Holder between a robot's wrist spigot and a soft air-driven finger; 20 a year, indoors. Datum: the spigot's face and axis.

- Spigot: pilot 10 × 2.5 mm; 3 mm dowel standing out 3 mm, 12 mm below the axis; M4 threads on a 38 mm circle at 45°.
- Finger root: 12.5 mm wide, 13 mm high, round back, flat underside 0.1 mm above the axis, 12 mm long, its base layers 13 mm. A 0.6 mm ridge peaks 5.5 mm behind the holder's front.
- Terminal board 17 × 14 × 0.6 mm behind the root, socket facing down, held by two M2 screws 9.2 mm apart.
- Air tube 2.5 mm, 7 mm above the root's underside. Lead 1.3 mm with a 3.2 mm stop sleeve. Both leave upward beside the spigot end through a grommet 7.9 × 7.4 × 3 mm.
- Flush lid below, 45.8 × 15.6 × 5.8 mm.
- Finger, board and lines go in ready connected.
- Load: 100 N downward on the front end.

Parts that are already connected can't be threaded through holes, so the block is a trough, open below. Such a shape suits filament printing, and PLA is stiff enough indoors.

The block is 46 mm long and 20 mm wide, on a disc 63 mm across and 8.5 mm thick. At the disc the window splits its section. There 100 N × 46 mm, over a second moment of about 7,500 mm⁴ with 11.5 mm to the top edge, gives 7 MPa. The disc's face lies on the bed, so this load pulls on the layers, which hold about three times that.

The root's seat is 0.1 mm tight on flanks and back, with an eased mouth and a groove for the ridge. Behind it come the board's pocket, with holes for two brass inserts, and a wall with a 1.5 mm slot: the lead passes, its stop sleeve doesn't.

The window is 7.5 × 7 mm, so it pinches the grommet, which rests on a ledge. The holes for pilot and dowel are 0.4 mm over size, for printing.

The model, in CadQuery:

```python
"""Mount. Disc and holder block in one piece. The block is a trough, open below: finger, tube, board and lead are laid in, in full view."""

import math
import cadquery as cq

FINGER_H = 13
ROOT_L = 12  # depth in the mount
RIDGE_AT, RIDGE_H, RIDGE_RAMP = -5.5, 0.6, 2  # the ridge that locks the root in the mount
BASE_T = 0.5
FINGER_W = FINGER_H - BASE_T  # as wide as it is high above its base strip
SURPLUS = 1  # the layers are longer by what the body's underside gains when it is laid straight; it is drawn at the root
LAYER_START = -ROOT_L - SURPLUS
STRAND_Z = 1.6
DISC_D, DISC_T, DISC_EDGE = 63, 8.5, 0.4
BOLT_CIRCLE = 38
BOLT_HOLE = 4.5
BLOCK_L, BLOCK_W, BLOCK_TOP, BLOCK_LOW = 46, 20, 17.5, 7.8
FRONT_X = -DISC_T - BLOCK_L
FINGER_Z = 0.1  # the finger's underside above the spigot's axis
WINDOW_L, WINDOW_W = 7.5, 7
SQUEEZE = 0.1
LEAD_IN = 0.6
TUBE_WAY_W, TUBE_WAY_Z, SHAFT_L = 2.8, 9.4, 6
PILOT_D, PILOT_L, PRINT_PLAY, END_PLAY = 10, 2.5, 0.4, 0.5
DOWEL_D = 3
DOWEL_L = 8
DOWEL_IN = 5
DOWEL_R = 12
LID_W = 15.6
LID_Z = -2
LID_EDGE = 0.4
INSERT_D, INSERT_L, INSERT_ROOM = 3, 4, 1.5
GROMMET_Z = 13.6
BOARD_L = 17
BOARD_W = 14
BOARD_T = 0.6
BOARD_PLAY = 0.2
PIN_D = 0.8
HOLE_AT, HOLE_Y = 8, 4.6
SOCKET_AT, SOCKET_Y, SOCKET_L, SOCKET_W, SOCKET_H = 11.5, 3.1, 4.3, 6, 2.9  # JST SH, 4 ways; its contacts take AWG 32 to 28 with insulation of 0.4 to 0.8
PLUG_L = 5
PLUG_IN = 3
BOARD_X, BOARD_Z = FRONT_X - LAYER_START + BOARD_PLAY, FINGER_Z + STRAND_Z + PIN_D / 2 + BOARD_T
PLUG_Z = BOARD_Z - BOARD_T - SOCKET_H / 2
LID_SCREWS = [(BOARD_X + HOLE_AT, y) for y in (-HOLE_Y, HOLE_Y)]
STOP_L = 3
STOP_SLOT = 1.5
FAN_L = 4.5  # the wires fan out from the jacket to each plug over this length
STOP_X = BOARD_X + SOCKET_AT + SOCKET_L - PLUG_IN + PLUG_L + FAN_L + STOP_L


def four_on(circle):
    return [(circle / 2 * math.cos(a), circle / 2 * math.sin(a)) for a in map(math.radians, range(45, 360, 90))]


def at(x):
    return cq.Workplane("YZ", origin=(x, 0, 0))


def arch(x, width, low, top):
    """Upright flanks under a half-round back."""
    r = width / 2
    return (
        at(x)
        .moveTo(-r, top - r)
        .lineTo(-r, low)
        .lineTo(r, low)
        .lineTo(r, top - r)
        .threePointArc((0, top), (-r, top - r))
        .close()
    )


def bar(x, width, low, top, y=0):
    return at(x).moveTo(y, (low + top) / 2).rect(width, top - low)


def loft(*sections):
    return cq.Workplane(obj=cq.Solid.makeLoft([section.val() for section in sections], True))


low = LID_Z - 1


def seat(more, x):
    return arch(x, FINGER_W + 2 * more, low, FINGER_Z + FINGER_H + more)


def root_ridge():
    """A ridge round the root's back, with its steep face against a pull."""
    ridge_x = FRONT_X - RIDGE_AT
    return loft(
        seat(-RIDGE_H / 2, ridge_x + RIDGE_RAMP),
        seat(RIDGE_H, ridge_x),
        seat(-RIDGE_H / 2, ridge_x - RIDGE_H),
    )


mount = (
    at(0)
    .circle(DISC_D / 2)
    .extrude(-DISC_T)
    # seats for the spigot's pilot and dowel
    .pushPoints([(0, 0)])
    .hole(PILOT_D + PRINT_PLAY, PILOT_L + END_PLAY)
    .pushPoints([(0, -DOWEL_R)])
    .hole(DOWEL_D + PRINT_PLAY, DOWEL_L - DOWEL_IN + END_PLAY)
    .pushPoints(four_on(BOLT_CIRCLE))
    .hole(BOLT_HOLE)
)
mount = mount.faces(">X").edges().chamfer(DISC_EDGE)
mount = mount.faces("<X").edges(cq.selectors.RadiusNthSelector(-1)).chamfer(DISC_EDGE)
mount = mount.union(arch(-DISC_T, BLOCK_W, -BLOCK_LOW, BLOCK_TOP).extrude(-BLOCK_L))

# the lid's rebate
mount = mount.cut(bar(FRONT_X, LID_W + PRINT_PLAY, -BLOCK_LOW, LID_Z).extrude(BLOCK_L))

# the root's seat with its eased mouth and the ridge's groove
mount = mount.cut(seat(-SQUEEZE, FRONT_X).extrude(BOARD_X - FRONT_X))
mount = mount.cut(loft(seat(LEAD_IN - SQUEEZE, FRONT_X), seat(-SQUEEZE, FRONT_X + LEAD_IN)))
mount = mount.cut(root_ridge())

# the board's pocket, which closes in to the seat at 45 degrees, and a lead-in each for root and board
pocket, seat_w, board_w = BOARD_X - BOARD_PLAY, FINGER_W - 2 * SQUEEZE, BOARD_W + 2 * BOARD_PLAY
mount = mount.cut(bar(pocket, board_w, low, BOARD_Z).extrude(BOARD_L + 2 * BOARD_PLAY))
mount = mount.cut(
    loft(bar(pocket, board_w, low, BOARD_Z), bar(pocket - (board_w - seat_w) / 2, seat_w, low, BOARD_Z))
)
for x, width, length in ((FRONT_X, seat_w, -LAYER_START), (pocket, board_w, BOARD_L + 2 * BOARD_PLAY)):
    wide, narrow = width / 2 + 1.5 * LID_EDGE, width / 2 - LID_EDGE / 2
    bottom, top = LID_Z - LID_EDGE / 2, LID_Z + 1.5 * LID_EDGE
    mount = mount.cut(
        at(x)
        .polyline([(-wide, bottom), (wide, bottom), (narrow, top), (-narrow, top)])
        .close()
        .extrude(length)
    )
mount = mount.cut(
    cq.Workplane("XY", origin=(0, 0, BOARD_Z))
    .pushPoints(LID_SCREWS)
    .circle(INSERT_D / 2)
    .extrude(INSERT_L + INSERT_ROOM)
)

# room for the plug and the lead's stop, and the slot in the wall behind it
mount = mount.cut(bar(STOP_X, SOCKET_W, low, BOARD_Z, SOCKET_Y).extrude(-STOP_L - FAN_L - PLUG_L))
mount = mount.cut(bar(STOP_X, STOP_SLOT, low, PLUG_Z + STOP_SLOT / 2, SOCKET_Y).extrude(-DISC_T - STOP_X))

# the tube's way, the shaft up to the window, and the window, on whose ledge the grommet lies
mount = mount.cut(arch(FRONT_X, TUBE_WAY_W, low, TUBE_WAY_Z).extrude(BLOCK_L))
for half, top in ((SOCKET_Y + STOP_SLOT, TUBE_WAY_Z), (WINDOW_W / 2, BLOCK_TOP)):
    end_x = -DISC_T - SHAFT_L
    corner_x = end_x + half - TUBE_WAY_W / 2
    mount = mount.cut(
        cq.Workplane("XY", origin=(0, 0, low))
        .polyline(
            [
                (-DISC_T, -half),
                (-DISC_T, half),
                (corner_x, half),
                (end_x, TUBE_WAY_W / 2),
                (end_x, -TUBE_WAY_W / 2),
                (corner_x, -half),
            ]
        )
        .close()
        .extrude(top - low)
    )
mount = mount.cut(bar(-DISC_T, WINDOW_W, GROMMET_Z, BLOCK_TOP + 1).extrude(-WINDOW_L))

result = mount
```
